Under a long stack of cells, two parallel rails lie on cross pieces, which rest along their whole length on a flat concrete plinth. The rails are 160 wide, 440 to each side of the stack's centre line, and their undersides lie 60 above the plinth. Each rail presses with up to 60 kN on one cross piece. Two sill plates, 40 thick, lie on the same plinth with their inner edges 730 from the centre line, and the cross pieces must hold them apart. Lye may drip on them. With eight in a plant, 160 are needed a year.

The piece carries its load straight down into the plinth, so it is squeezed and hardly bent. A rectangular hollow section of S235, 200 × 60 × 6, laid flat, gives the height of 60 from stock.

Its two upright walls take the rail's 60 kN over 160 of length: 60,000 / (2 × 6 × 160) = 31 MPa. On the concrete the load stays under these walls, for the floor between them is too thin to spread it over the width of 200. Through the floor's 6 each wall's strip widens to about 12: 60,000 / (2 × 12 × 160) = 16 MPa. C25/30 concrete stands 25 MPa, and more under so narrow a strip.

The length is 1,460, from sill to sill. Both ends are sawn square and welded to the sills' edges, and the rails are welded on top. There are no holes, so a saw cut at each end is the only work before welding. Paint protects the outside from dripping lye. The inside stays bare, so lye must be kept out: the sills cover only the lower 40 of each end, and the plain section's bore would be open for 14 above them, where lye that runs off a sill would get in and stand unseen. So a flat bar 20 × 5, 200 long, closes each gap, on edge on the sill. It is welded all round before painting, but only once the section is welded to the sills: fitted earlier, it would lift the section off the plinth wherever a sill is slightly thicker than 40.

CAD program (FreeCAD, mm):

```python
"""Cross member. Its length runs along z from one sill's edge, so the stack's centre line is at z = 730; y points up, and the plinth is at y = -30."""

import FreeCAD as App
import Part
from FreeCAD import Vector

SILL_INNER = 730
SILL_T = 40
CROSS_MEMBER = (200, 60, 6)
COVER_T = 5  # flat bars that close the bore above the sills
length = 2 * SILL_INNER

w, h, wall = CROSS_MEMBER
outer = Part.makeBox(w, h, length, Vector(-w / 2, -h / 2, 0))
inner = Part.makeBox(w - 2 * wall, h - 2 * wall, length, Vector(-w / 2 + wall, -h / 2 + wall, 0))

result = outer.cut(inner)
for z in (-COVER_T, length):  # each stands on its sill, and is welded on after the sills
    result = result.fuse(Part.makeBox(w, h - SILL_T, COVER_T, Vector(-w / 2, SILL_T - h / 2, z)))
Part.show(result)
```
